Between a cart's axle flange and its removable wheel sits this part. Measured from the flange's outer face: the flange is 71.9 mm across, 10 mm thick, with eight M6 threads on a 56 mm circle; the wheel's 5 mm web, with a 100 mm bore and four M10 bolts on a 125 mm circle, seats 5 mm inboard, and 10 mm of cover plates with a 100.4 mm bore follow outside it. The steering knuckle ends 22 mm inboard, the wheel leaves 151 mm of clear diameter at its seat, and the tyre valve needs a free circle of 26 mm at 78 mm radius. The wheel brings 2.6 kN, acting 34 mm inboard, and 120 Nm of braking, in rain and grit; 400 a year.

The wheel load should rest on a turned fit and leave the bolts only to clamp. So the hub has a pilot of 99.9 mm for the wheel's bore and a 72 mm recess that centres it on the axle flange. Both are turned, and the wheel runs true to the axle.

Braking puts 120 / 0.028 / 8 = 536 N on each M6 screw, which friction under a tight screw carries. The load's 88 Nm of tilt adds 4 x 88 / (8 x 0.056) = 790 N of pull on the worst screw. The screw heads lie sunk in counterbores, flush with the outer face, over 8 mm of metal.

The flange behind the wheel is 148 mm across and 15 mm thick, so each M10 bolt has one and a half diameters of thread in 6061-T6. It ends 2 mm short of the knuckle. The valve's circle cuts into its rim and is milled as a notch. A 16 mm hole runs through the centre.

The part in CadQuery (millimetres):

```python
"""Hub. Z points outward along the axle; the axle flange's outer face lies at z = 104."""

import cadquery as cq

CLEAR = {3: 3.4, 4: 4.5, 5: 5.5, 6: 6.6, 8: 9, 10: 11}
LEAD_IN = 0.5
PILOT_PLAY = 0.1
STUB_FLANGE_D, STUB_FLANGE_V, HUB_PCD = 72, (94, 104), 56
DISC_V = 104
HUB_D, HUB_V, PILOT_HUB_D, HUB_BORE = 148, (84, 118), 100, 16
WEB_V = DISC_V - 5  # the wheel's web lies between hub and cover plates
WHEEL_PCD = 125
BOLT_ANGLE = 30
VALVE_HOLE_D, VALVE_HOLE_R = 26, 78


def turned(profile):
    """A profile of (diameter, z), revolved about Z."""
    return (
        cq.Workplane("XZ")
        .polyline([(d / 2, z) for d, z in profile])
        .close()
        .revolve(360, (0, 0), (0, 1))
    )


HUB_OUTSIDE = [(PILOT_HUB_D - 2, HUB_V[1]), (PILOT_HUB_D - PILOT_PLAY, HUB_V[1] - 1), (PILOT_HUB_D - PILOT_PLAY, WEB_V), (HUB_D - 1, WEB_V), (HUB_D, WEB_V - LEAD_IN),
               (HUB_D, HUB_V[0] + LEAD_IN), (HUB_D - 1, HUB_V[0])]
HUB_INSIDE = [(STUB_FLANGE_D + 2, HUB_V[0]), (STUB_FLANGE_D, HUB_V[0] + 1), (STUB_FLANGE_D, STUB_FLANGE_V[1]), (HUB_BORE, STUB_FLANGE_V[1])]
HUB_SCREW_V, COUNTERBORE_D = 112, 11

hub = (
    turned([*HUB_OUTSIDE, *HUB_INSIDE, (HUB_BORE, HUB_V[1])])
    .copyWorkplane(cq.Workplane("XY", origin=(0, 0, HUB_V[1])))
    .polarArray(HUB_PCD / 2, 0, 360, 8)
    .cboreHole(CLEAR[6], COUNTERBORE_D, HUB_V[1] - HUB_SCREW_V)
    .polarArray(WHEEL_PCD / 2, BOLT_ANGLE, 360, 4)
    .hole(10)
    .pushPoints([(VALVE_HOLE_R, 0)])
    .hole(VALVE_HOLE_D)
)

result = hub
```
